- Two of these join a fly reel's side plates and carry the foot that clamps to the rod.
- Datum: the bar's own axis, at mid-length. The plates' inner faces are at ±11.2 mm.
- Each plate has a reamed seat, 3.3 mm across and 1.4 mm deep. An M2 screw comes through it and reaches 2.5 mm past the plate's face.
- The foot's stem is 12.7 mm wide along the bar, centred. Its flat face lies 1.7 mm from the axis. An M2.5 screw comes square through it and reaches 4 mm past that face.
- Room: the spool turns 3.5 mm from the axis on the side away from the foot. At the plates, a rim edge comes within 2.7 mm on the foot's side. The twin's axis is 10.2 mm away.
- Worst knock: 320 N sideways at one end, toward the foot or away from it. The other plate and three thinner spacers share some of it.
- Wet use, no coating.
- 600 a year.

The sideways knock sizes this bar. It acts about 5.4 mm beyond the foot's edge, so the section there sees 320 × 5.4 = 1.73 N·m.

Bright 17-4PH stainless rod of 5.5 mm, turned at both ends, leaves 0.75 mm to the spool. With a notch 1.05 mm deep for the foot, its section modulus is 11.6 mm³, which gives 150 MPa. Soft 303 yields at about 200 MPa and would do here, but not at the cross thread.

- **Notch:** 12.74 mm long, so its shoulders locate the stem and the screw need not hold it by friction.
- **Cross thread:** M2.5 right through, with 4.45 mm of metal for the screw's 4 mm. It leaves only 4.55 mm³ there, and a pull off the foot bends the bar about this screw: 320 × 11.8 = 3.78 N·m, or about 830 MPa. Even halved between the two plates that is 415 MPa, so a bar of 303 would bend. 17-4PH, aged to H1025 after turning and tapping, yields at about 1000 MPa; the pull is still to be tested. Ageing tints the steel, so the bar is polished after it.
- **Ends:** spigots 3.26 × 1.2 mm line up the plates and take the shear, 320 / 5.2 mm² = 61 MPa. Each is tapped M2, 5 mm deep.
- **Shoulders:** chamfered down to 4.8 mm, which clears the rim's edge by 0.3 mm.

The part in OpenSCAD (millimetres):

```openscad
// Foot bar, in 17-4PH stainless, aged to H1025 after tapping.

$fn = 96;

GAP = 22.4; // between the side plates
COLLAR_D = 4.8;
SPIGOT_D = 3.3;
SPIGOT_L = 1.2;
EDGE = 0.2;
M2 = [2, 0.4];
M2_5 = [2.5, 0.45];
TAP_DEPTH = 5;
FOOT_W = 12.7;
BAR_D = 5.5; // the foot is let into a close notch in each bar
BAR_FLAT = 1.7;
RUNNING = 0.04;
eps = 0.01;

// A blind thread from z = 0 downward, drilled two pitches deeper.
module tapped_hole(d, pitch) {
    translate([0, 0, -TAP_DEPTH])
        cylinder(d = d, h = TAP_DEPTH + eps);
    translate([0, 0, -(TAP_DEPTH + 2 * pitch)])
        cylinder(d = d - pitch, h = TAP_DEPTH + 2 * pitch);
}

// Half of the turned outline, from the middle of the bar to the spigot's end.
module half_profile() {
    chamfer = (BAR_D - COLLAR_D) / 2;
    spigot_r = (SPIGOT_D - RUNNING) / 2;
    end = GAP / 2 + SPIGOT_L;
    polygon([
        [0, 0],
        [BAR_D / 2, 0],
        [BAR_D / 2, GAP / 2 - chamfer],
        [COLLAR_D / 2, GAP / 2],
        [spigot_r, GAP / 2],
        [spigot_r, end - EDGE],
        [spigot_r - EDGE, end],
        [0, end]
    ]);
}

module foot_bar_blank() {
    difference() {
        rotate_extrude()
            union() {
                half_profile();
                mirror([0, 1]) half_profile();
            }
        for (m = [0, 1])
            mirror([0, 0, m])
                translate([0, 0, GAP / 2 + SPIGOT_L])
                    tapped_hole(M2[0], M2[1]);
    }
}

module notch() {
    translate([BAR_FLAT + BAR_D / 2, 0, 0])
        cube([BAR_D, BAR_D, FOOT_W + RUNNING], center = true);
}

module cross_hole() {
    rotate([0, 90, 0])
        cylinder(d = M2_5[0], h = 2 * BAR_D, center = true);
}

difference() {
    foot_bar_blank();
    notch();
    cross_hole();
}
```
